- Two of these go into each wire saw, 80 a year.
- Each holds the rear end of a live signal bar in a cast-iron wall, insulates it from the iron, and closes the hole so that coolant stays in the cutting chamber.
- Datum: the wall's rear face, on the hole's axis.
- Wall: 140 mm thick. The hole is threaded M20 x 1.5 for 47 mm from the rear, then runs on at 18.5 mm into the chamber.
- Bar: 10 mm, threaded M10 from 49 mm inside the wall to 30 mm behind it. An M10 nut, 16 mm across flats, locks it from behind.
- Room: the foot of a motor seat lies on the same face, with its lower edge 18 mm above the axis.
- Load: a broken wire pulls the bar sideways with up to 30 N.
- Environment: water-based coolant on the chamber side, 20 to 24 °C.

Insulation, a firm hold and a closed hole are wanted from one small piece. Acetal insulates, takes up little water and cuts clean threads, so the bush is turned from rod and threaded inside and out.

- **Shank:** M20 x 1.5, 44 mm long, which stays within the 47 mm of thread in the wall. A parallel thread alone lets coolant creep along its flanks, so this one and the bar's are wound with PTFE tape, which closes the way.
- **Bore:** M10 through the full 50 mm, so the bar is gripped over five diameters and held in line. The bar's plain length does not pass this thread, so the bush is first screwed on the bar's rear end and locked with the nut. Both then go in from behind, and the nut turns the bush home, as the round collar gives a spanner no hold.
- **Collar:** 28 mm across and 6 mm thick. It stops on the wall and keeps the nut off the iron: the path over its surface is about 10 mm. Its 14 mm radius leaves 4 mm to the motor seat.
- **Neck:** 4 mm long and 17.6 mm across, under the collar. The thread runs out there, so the collar can seat. The wall around the bar is still (17.6 - 10) / 2 = 3.8 mm.

The model, in CadQuery:

```python
"""Rear bar bush."""

import cadquery as cq

BREAK_D = 10
BUSH_D = 20
BUSH_L = 44
BUSH_COLLAR = 6

collar = (
    cq.Workplane("XY")
    .circle((BUSH_D + 8) / 2)
    .extrude(BUSH_COLLAR)
    .edges("%CIRCLE")
    .chamfer(0.5)
)

neck = cq.Workplane("XY").workplane(offset=-4).circle((BUSH_D - 2.4) / 2).extrude(4)

shank = (
    cq.Workplane("XY")
    .workplane(offset=-BUSH_L)
    .circle(BUSH_D / 2)
    .extrude(BUSH_L - 4)
    .faces("<Z")
    .edges()
    .chamfer(1)
)

result = (
    collar.union(neck)
    .union(shank)
    .faces(">Z")
    .workplane(origin=(0, 0, 0))
    .hole(BREAK_D)
)
```
